- First phalanx of a prosthetic finger, closed by a cord. 1,200 a year.
- Datum: knuckle axis; X to the fingertip, Z out of the back.
- Pins held here: pivot, 3×14 mm; stop, 2×14 mm at (−4.37, −3.66), up to 460 N; end joint, 2×14 mm at (34, 0).
- Steel pieces on both joints: 5.6 mm wide; the knuckle's has a 7 mm nose radius. The end joint bends 70° palmward.
- Inside: a 1.52 mm link from (3.32, 2.24) to (36.03, −4.57), its rear pin entering from one side. A 6 mm spring lies round it, seated 10.5 mm from that pin, and dips palmward.
- Cord: 0.9 mm, at y = ±5, 8.8 mm from the axis, up to 360 N. A 1.8 mm steel half-ring tube, radius 5 mm, joins both sides from (7.0, −6.5), rising 25° forward.
- Hand bay: 15.6 mm wide, from x = −10. Wet use.

Forks, cord grooves, a curved channel and a spring bore meet in one small body. Sintered PA12 makes them together without a tool; the pin holes are then drilled and the outside painted.

Both forks are 6.2 mm wide, 0.3 mm clear of the steel on each side. At the knuckle the body is 14.6 mm wide, which leaves 4.2 mm cheeks. The holes are 2.95 and 1.95 mm, so they grip the pins. The stop pin's 460 N press the nylon with 460/(2 × 3.9 × 2) = 29 MPa.

Each cheek has a cord groove 1.3 mm wide with its floor at 8.35 mm radius. A full-ring channel, open on one half, lets the steel tube be laid in and turned home. At 360 N the groove floor bears 360/(8.35 × 0.9) = 48 MPa, close to the nylon's strength, so it needs a test.

The spring's bore starts at 6.5 mm and widens palmward by 1.5° to follow the coil. A 2.5 mm hole in one cheek admits the link's rear pin.

The model, in build123d:

```python
"""Finger segment. Index, middle finger and thumb. The bight's tube is laid in the open half of a ring channel, and turned into the closed half."""

import math
from bisect import bisect
from itertools import accumulate
from build123d import *

PLAY = 0.3  # sintered faces that move
PIN_IN_NYLON = 1.95
PIN_PASS = 2.5
KNUCKLE_IN_NYLON = 2.95
LONG, SHORT = 34, 30  # knuckle pin to middle pin
STEEL_W = 5.6
NOSE_R = 7
STOP_R = 5.7
STOP_ANGLE = 220
CRANK_R, CRANK_ANGLE = 4, 34
ROCKER_R, ROCKER_ANGLE = 5, -66
LINK_SHOULDER = 6.3
BOSS_R, BOSS_FACE_R, HEEL_R, FORK_REACH = 9, 8.2, 9.6, 5.4
FORK_W = STEEL_W + 2 * PLAY
SEGMENT_HALF = {LONG: (7.3, 5.9, 7.3), SHORT: (7.2, 5.5, 6.7)}  # at knuckle, waist and fork
SCOOP_R, SCOOP_ANGLE = 24, 42
LINK_WAY_W = 2.6
TACKLE_R = 8.8
DRUM_Y = 5
BIGHT_ANGLE = 295
BIGHT_LEAD = 3.6
SPRING_D = 6
SPRING_FITTED = 16.6
SPRING_BORE, SPRING_DIP = SPRING_D + 0.5, 1.5  # the bore's floor falls away toward its mouth, where the link swings the coil down
CORD_D, CORD_HOLE = 0.9, 1.3
CHANNEL_D = 2.1
LOW = (Align.CENTER, Align.CENTER, Align.MIN)


def polar(r, angle):
    return r * math.cos(math.radians(angle)), r * math.sin(math.radians(angle))


def side_at(point, y=0.0):
    """A place in a digit's side view."""
    return Pos(point[0], y, point[1])


STOP, CRANK, ROCKER = polar(STOP_R, STOP_ANGLE), polar(CRANK_R, CRANK_ANGLE), polar(ROCKER_R, ROCKER_ANGLE)
BIGHT = side_at(polar(TACKLE_R, BIGHT_ANGLE)) * Rot(0, 270 - BIGHT_ANGLE, 0) * Pos(BIGHT_LEAD, 0, 0)  # X runs off the drums into the segment


def section(x, y0, y1, z0, z1, n, mid, relief=None, bead=0.0):
    """The outline across X at x. n: 2 an ellipse, 6 nearly square; (above, below) if they differ. relief(x, y) raises its top.
    bead: the height of a round bead under its widest line."""
    y, half, edges = (y0 + y1) / 2, (y1 - y0) / 2, []
    for high, power in zip((z1 - mid, z0 + bead - mid), n if isinstance(n, tuple) else (n, n)):
        turns = [k * math.pi / 400 for k in range(401)]
        rise = [abs(math.sin(t)) ** (2 / power) if 0 < k < 400 else 0 for k, t in enumerate(turns)]
        fine = [Vector(x, y + half * math.copysign(abs(math.cos(t)) ** (2 / power), math.cos(t)), mid + high * r) for t, r in zip(turns, rise)]
        run = [0, *accumulate((b - a).length for a, b in zip(fine, fine[1:]))]
        raised = relief and high > 0
        count = 42 if raised else 14
        spots = [(bisect(run, s := run[-1] * k / count) - 1, s) for k in range(1, count)]
        points = [fine[0], *(fine[i] + (fine[i + 1] - fine[i]) * ((s - run[i]) / (run[i + 1] - run[i])) for i, s in spots), fine[-1]]
        if raised:
            points = [p + Vector(0, 0, relief(x, p.Y) * ((p.Z - mid) / high) ** 2) for p in points]
        step = min(run[-1] / count, 2 * abs(points[1].Z - mid))
        ways = [Vector(0, 0, math.copysign(step, way * high)) for way in (1, -1)]
        edges.append(Edge.make_spline(points, ways, parameters=list(range(count + 1)), scale=False))
    if bead:
        sides = [Edge.make_three_point_arc((x, edge, mid), (x, edge + out * bead / 3, mid - bead / 2), (x, edge, mid - bead)) for edge, out in ((y0, -1), (y1, 1))]
        edges = [edges[0], sides[0], Pos(0, 0, -bead) * edges[1], sides[1]]
    return Wire(edges)


def rounded(row, depth, how):
    """Rows that close an end over depth: a "dome", a "barrel" about Y, or "flat" with an edge of that radius."""
    x, y0, y1, z0, z1, n, mid = row
    y, out = (y0 + y1) / 2, []
    for f in (0.12, 0.2, 0.3, 0.4, 0.5, 0.6, 0.7, 0.8, 0.87, 0.93, 0.97, 0.99, 1):
        fy, fz = {"dome": (f, f), "barrel": (1, f), "flat": (1, 1)}[how]
        edge = abs(depth) * (1 - f) * (how == "flat")
        out.append((x + depth * (1 - math.sqrt(1 - f * f)), y + (y0 - y) * fy + edge, y + (y1 - y) * fy - edge,
                    mid + (z0 - mid) * fz + edge, mid + (z1 - mid) * fz - edge, n, mid))
    return out


def even(rows, count):
    """Rows at even steps, on curves that pass through the given ones and never overshoot them."""
    flat = [(*r[:5], *(r[5] if isinstance(r[5], tuple) else (r[5], r[5])), r[6]) for r in rows]
    steps = [math.hypot(b[0] - a[0], max(abs(v - u) for u, v in zip(a[1:5], b[1:5]))) for a, b in zip(flat, flat[1:])]
    rates = [[(v - u) / h for u, v in zip(a, b)] for a, b, h in zip(flat, flat[1:], steps)]
    slopes = [rates[0], *([2 * p * q / (p + q) if p * q > 0 else 0 for p, q in zip(a, b)] for a, b in zip(rates, rates[1:])), rates[-1]]
    out = []
    for i in range(count):
        s, k = i * sum(steps) / (count - 1), 0
        while k < len(steps) - 1 and s > steps[k]:
            s, k = s - steps[k], k + 1
        t, h = s / steps[k], steps[k]
        r = [(1 + 2 * t) * (1 - t) ** 2 * a + t * (1 - t) ** 2 * h * p + t * t * (3 - 2 * t) * b + t * t * (t - 1) * h * q
             for a, b, p, q in zip(flat[k], flat[k + 1], slopes[k], slopes[k + 1])]
        out.append((*r[:5], (r[5], r[6]), r[7]))
    return out


def body(rows, start=None, end=None, count=22, relief=None, bead=0.0, twist=lambda x: 0):
    """A smooth solid along X. start, end: (depth, kind) rounds that end; None cuts it square. twist(x) turns each section about X."""
    first = rounded(rows[0], *start) if start else rows[:1]
    last = rounded(rows[-1], -end[0], end[1])[::-1] if end else rows[-1:]
    return Solid.make_loft([Rot(twist(r[0]), 0, 0) * section(*r, relief, bead) for r in even([*first, *rows[1:-1], *last], count)])


def sector(r0, r1, start, end):
    """Part of a ring, between two angles."""
    with BuildSketch() as sketch:
        with BuildLine():
            for r in (r0, r1):
                CenterArc((0, 0), r, start, end - start)
            for angle in (start, end):
                Line(polar(r0, angle), polar(r1, angle))
        make_face()
    return sketch.sketch


def link_span(length):
    """The link's length between its pins, and its slope, with the finger open."""
    dx, dz = length + ROCKER[0] - CRANK[0], ROCKER[1] - CRANK[1]
    return math.hypot(dx, dz), math.degrees(math.atan2(-dz, dx))


def along_link(length):
    """X runs from the link's rear pin to its front pin, with the finger open."""
    return side_at(CRANK) * Rot(0, link_span(length)[1], 0)


def spring_seat(length):
    """The floor of the spring's bore; Z points to the link's shoulder."""
    return along_link(length) * Pos(link_span(length)[0] - LINK_SHOULDER - SPRING_FITTED, 0, 0) * Rot(0, 90, 0)


def spring_bore():
    """It widens from the spring's seat to its mouth, all on the palm's side, which is +X."""
    depth = SPRING_FITTED + 1
    dip = depth * math.tan(math.radians(SPRING_DIP))
    with BuildPart() as part:
        with BuildSketch():
            Circle(SPRING_BORE / 2)
        with BuildSketch(Plane((dip / 2, 0, depth))):
            Circle((SPRING_BORE + dip) / 2)
        loft()
    return part.part


def segment_blank(length):
    """A proximal segment, all but its cord's way."""
    knuckle, waist, fork = SEGMENT_HALF[length]
    middle = 0.58 * length
    lines = [(-BOSS_R, knuckle - 0.2, -HEEL_R, BOSS_R, (5, 8), 0), (7.5, knuckle - 0.3, -8.4, 7.9, (4, 8), 0), (middle, waist, -6.1, 6, (3.4, 2.6), 0),
             (length - 6, fork - 0.5, -6.9, 5.2, 3.2, 0), (length - 2, fork - 0.1, -5.6, 4.9, 3.8, 0.2), (length + 1, fork, -3.4, 4.6, 3.8, 0.5),
             (length + 3.4, fork - 0.5, -1.8, 3.9, 3.8, 1), (length + 4.8, fork - 1.5, -0.4, 2.9, 3.8, 1.2), (length + FORK_REACH, fork - 2.8, 0.8, 1.8, 3.8, 1.3)]
    skin = body([(x, -half, half, *rest) for x, half, *rest in lines], start=(BOSS_R, "barrel"), count=34)
    window, spring_room = NOSE_R + 0.5, spring_bore()
    with BuildPart() as boss:
        Cylinder(BOSS_FACE_R, 2 * knuckle, rotation=(90, 0, 30))
        fillet(boss.edges().filter_by(GeomType.CIRCLE), 0.5)
    with BuildPart() as part:
        add(skin)
        with Locations([Pos(middle, 0, 0) * Rot(angle, 0, 0) * Pos(0, waist + SCOOP_R, 0) for angle in (SCOOP_ANGLE, 180 - SCOOP_ANGLE)]):
            Cylinder(SCOOP_R, 20, mode=Mode.SUBTRACT)  # the scoops along both shoulders
        add(boss.part)
        with BuildSketch(Plane.XZ):  # the two forks
            with Locations((window, 0)):
                Rectangle(20, 24, align=(Align.MAX, Align.CENTER))
            with Locations((length, 0)):
                Polygon((-3.7, 8), (-3.7, 1.2), (-8.5, -4), (-8.5, -10), (8, -10), (8, 8), align=None)
        extrude(amount=FORK_W / 2, both=True, mode=Mode.SUBTRACT)
        with BuildSketch():  # their lead-ins
            for x, way in ((-BOSS_R, 90), (length + FORK_REACH, -90)):
                with Locations(Location((x, 0), way + 180)):
                    Trapezoid(FORK_W + 2.8, 2, 45)
        extrude(amount=BOSS_R, both=True, mode=Mode.SUBTRACT)
        with BuildSketch(Plane.XZ):  # the link's way
            Polygon((window - 1, 5), (window - 1, -1), (length - 11, -4.9), (length - 11, -9), (length - 3, -9), (length - 3, -0.8), align=None)
        extrude(amount=LINK_WAY_W / 2, both=True, mode=Mode.SUBTRACT)
        with Locations(spring_seat(length)):
            add(spring_room, mode=Mode.SUBTRACT)
        with Locations(side_at(CRANK) * Rot(90, 0, 0)):  # the link's rear pin is pressed in through one cheek
            Cylinder(PIN_PASS / 2, knuckle + 1, align=LOW, mode=Mode.SUBTRACT)
        with BuildSketch(Plane.XZ):
            Circle(KNUCKLE_IN_NYLON / 2)
            with Locations(STOP, (length, 0)):
                Circle(PIN_IN_NYLON / 2)
        extrude(amount=knuckle + 1, both=True, mode=Mode.SUBTRACT)
    return part.part


blank, groove = segment_blank(LONG), sector(TACKLE_R - CORD_D / 2, HEEL_R + 2, 175, BIGHT_ANGLE + 9)
opening = sector(DRUM_Y - 3, DRUM_Y + CHANNEL_D / 2 + 0.05, 90, 270)
with BuildPart() as bight:
    Torus(DRUM_Y, CHANNEL_D / 2, rotation=(0, 0, 180))
    extrude(opening, 4, dir=(0, 0, -1))
with BuildPart() as part:
    add(blank)
    for y in (-DRUM_Y, DRUM_Y):
        extrude(Plane.XZ.offset(y) * groove, CORD_HOLE / 2, both=True, mode=Mode.SUBTRACT)
    with Locations(BIGHT):
        add(bight.part, mode=Mode.SUBTRACT)

result = part.part
```
